A hatch in a boat's aft deck gives access to the waterjets' pumps and cylinders, and needs a lid. The deck opening is 544 × 1,204 mm with 62 mm corners. A ledge inside it, open 460 × 1,120 mm, lies 6 mm below the deck's top and carries a foam seal. Threaded M6 spacers stand 4 mm above the ledge. From the hatch's centre, five are on each long side at 250 mm, 240 mm apart, and two at each end at 580 mm, 120 mm to either side. Waves may put 5 kPa on the lid, but nobody stands on it. Ten a year, for salt spray.

The spacers already set the height, so the lid can be a plain plate. I cut it 540 × 1,200 mm with 60 mm corners, which leaves 2 mm all round. At 4 mm thick it lies on the spacers with its top 2 mm above the deck.

Under 5 kPa, across the 500 mm between screw rows, the stress is about 0.64 × 0.005 × 500² / 4² = 50 MPa, which 5052 takes easily. It will bow by several millimetres, and I accept that in exchange for a lid without ribs that one person can lift out. Fourteen 6.6 mm holes take M6 sealing screws with 0.3 mm of play all round. With no bends or welds it stays flat, so it needs only laser cutting, edge breaking and paint. Left square, the outer edge could cut the hands that lift the lid by it, so I break it by 0.5 mm on both faces before painting.

The model, in CadQuery:

```python
"""Jet lid."""

import cadquery as cq

THIN = 4
EDGE_BREAK = 0.5  # on the outer edge, by which hands lift the lid
JET_HATCH = (540, 1200)
SIDES = (-1, 1)


def corners(x, y):
    return [(a * x / 2, b * y / 2) for a in SIDES for b in SIDES]


JET_HATCH_SCREWS = [(side * (JET_HATCH[0] / 2 - 20), y) for side in SIDES for y in range(-480, 481, 240)] + corners(240, JET_HATCH[1] - 40)
thickness = THIN
hole = 6.6

layer = (
    cq.Workplane("XY")
    .box(JET_HATCH[0], JET_HATCH[1], thickness, centered=(True, True, False))
    .edges("|Z")
    .fillet(60)
    .faces("<Z or >Z")
    .edges()
    .chamfer(EDGE_BREAK)  # round the underside and the top, before the holes are drilled
    .faces(">Z")
    .workplane(origin=(0, 0, 0))
    .pushPoints(JET_HATCH_SCREWS)
    .hole(hole)
)

result = layer
```
